Between the inner rings of two taper roller bearings on a 45 mm wheel axle, this part sets how tightly the bearings run. The rings stand 51 mm apart inside a housing bored to 67 mm, a locknut clamps the stack with about 20 kN, and the bearings, mounted back to back, should keep 0.03 mm of end float. It turns with the axle in grease, and eight are wanted a year.

With bearings back to back, the distance between the inner rings decides the float: a longer spacer loosens them, a shorter one tightens them. So the length matters most. The part is turned to 52 mm, 1 mm over the nominal 51 mm that the model shows, since facing can only shorten it. Its end is then faced to suit the measured bearings, until 0.03 mm remains with the nut tight. Facing takes off that end's 0.5 mm chamfers, so they are cut again. A fixed length would add up every part's tolerance.

The bore is 45.2 mm, which slides over the axle without play to speak of. An outside of 52 mm leaves 7.5 mm to the housing for grease. After the chamfers, each end bears on about 366 mm², so 20 kN presses with 55 MPa. C45 steel carries that easily and, unlike aluminium, expands with a steel axle, so the nut's grip stays the same when warm.

The model, in build123d:

```python
"""Axle spacer."""

from functools import cache
from build123d import *

LEAD_IN = 0.5
AXLE_SPACER = [(52, 51)], [(45.2, 51)]  # faced to suit, so that the tightened bearings have 0.03 of end float


def contour(steps, edge, inside=False):
    """The (radius, z) corners of stepped diameters, with a chamfer on each edge that stands out."""
    out, z, way = [], 0, 1 if inside else -1
    for k, (d, length) in enumerate(steps):
        proud = [not 0 <= n < len(steps) or way * (steps[n][0] - d) > 2 * edge for n in (k - 1, k + 1)]
        out += [(d / 2 + way * edge, z), (d / 2, z + edge)] if proud[0] else [(d / 2, z)]
        z += length
        out += [(d / 2, z - edge), (d / 2 + way * edge, z)] if proud[1] else [(d / 2, z)]
    return out


def spin(points, mode=Mode.ADD):
    """Revolves a half section of (radius, z) corners about z."""
    with BuildSketch(Plane.XZ) as section:
        Polygon(*points, align=None)
    revolve(section.sketch, Axis.Z, mode=mode)


def turned(outside, inside=(), edge=LEAD_IN):
    skin = contour(outside, edge)
    spin(skin + (contour(inside, edge, True)[::-1] if inside else [(0, skin[-1][1]), (0, 0)]))


@cache
def make_axle_spacer():
    with BuildPart() as spacer:
        turned(*AXLE_SPACER)
    return spacer.part


result = make_axle_spacer()
```
